A drone's stabilised camera hangs from a plate that must not pick up the shake of the rotors, about 78 Hz in hover. Four soft mounts carry the plate above a fixed shelf, 6 mm from face to face; together they bear about 60 g. Shelf and plate are both 1.5 mm thick and have a 5 mm hole for each mount. The mounts are fitted by hand, without tools or glue, and must not drop out in a hard landing. They work outdoors between 0 and 40 °C. At four a drone, 80,000 are used each year.

Each mount bears only about 0.15 N, so a solid rubber post would be far too stiff to isolate 78 Hz. A hollow ball bends its wall instead of squeezing it. It is 8.8 mm across with a wall of 0.7 mm at the middle, which thins to 0.6 mm beside the collars, in silicone of 30 Shore A, which stays soft in the cold. Its natural frequency with the real camera still has to be measured.

Both ends are alike, so the mount cannot be fitted upside down. A 6.6 mm collar rests on the sheet, a 5 mm neck fills the hole, and a lip of 6.8 mm snaps out behind it. The lip tapers to 5.2 mm at its end, so that it starts into the hole by hand.

A 3.4 mm bore runs through both necks. It lets them squeeze together on the way in, and it lets the core out: the rubber is injected in two halves round a bulged pin and then stripped off it.

The model, in FreeCAD:

```python
"""Damper."""

import FreeCAD as App
import Part
from FreeCAD import Vector

WALL = 1.5  # shelf and plate
DAMPER_NECK_D = 5
DAMPER_BORE = 3.4
DAMPER_H = 6
DAMPER_D, DAMPER_WALL = 8.8, 0.7  # hollow balls of 30 Shore A, whose bounce is meant to lie under the rotors' 78 Hz of hover

neck, half, bore, belly = DAMPER_NECK_D / 2, DAMPER_H / 2, DAMPER_BORE / 2, DAMPER_D / 2
upper = [
    Vector(3.3, 0, half - 0.6),
    Vector(3.3, 0, half),
    Vector(neck, 0, half),
    Vector(neck, 0, half + WALL),
    Vector(3.4, 0, half + WALL),
    Vector(2.6, 0, half + WALL + 1.2),
    Vector(bore, 0, half + WALL + 1.2),
    Vector(bore, 0, half - 0.8),
    Vector(2.6, 0, half - 0.8),
]
lower = [Vector(p.x, 0, -p.z) for p in upper]
outside = Part.Arc(upper[0], Vector(belly, 0, 0), lower[0]).toShape()
inside = Part.Arc(upper[-1], Vector(belly - DAMPER_WALL, 0, 0), lower[-1]).toShape()

edges = Part.makePolygon(upper).Edges + [inside] + Part.makePolygon(lower).Edges + [outside]
profile = Part.Face(Part.Wire(Part.sortEdges(edges)[0]))
damper = profile.revolve(Vector(0, 0, 0), Vector(0, 0, 1), 360)

result = damper
Part.show(result)
```
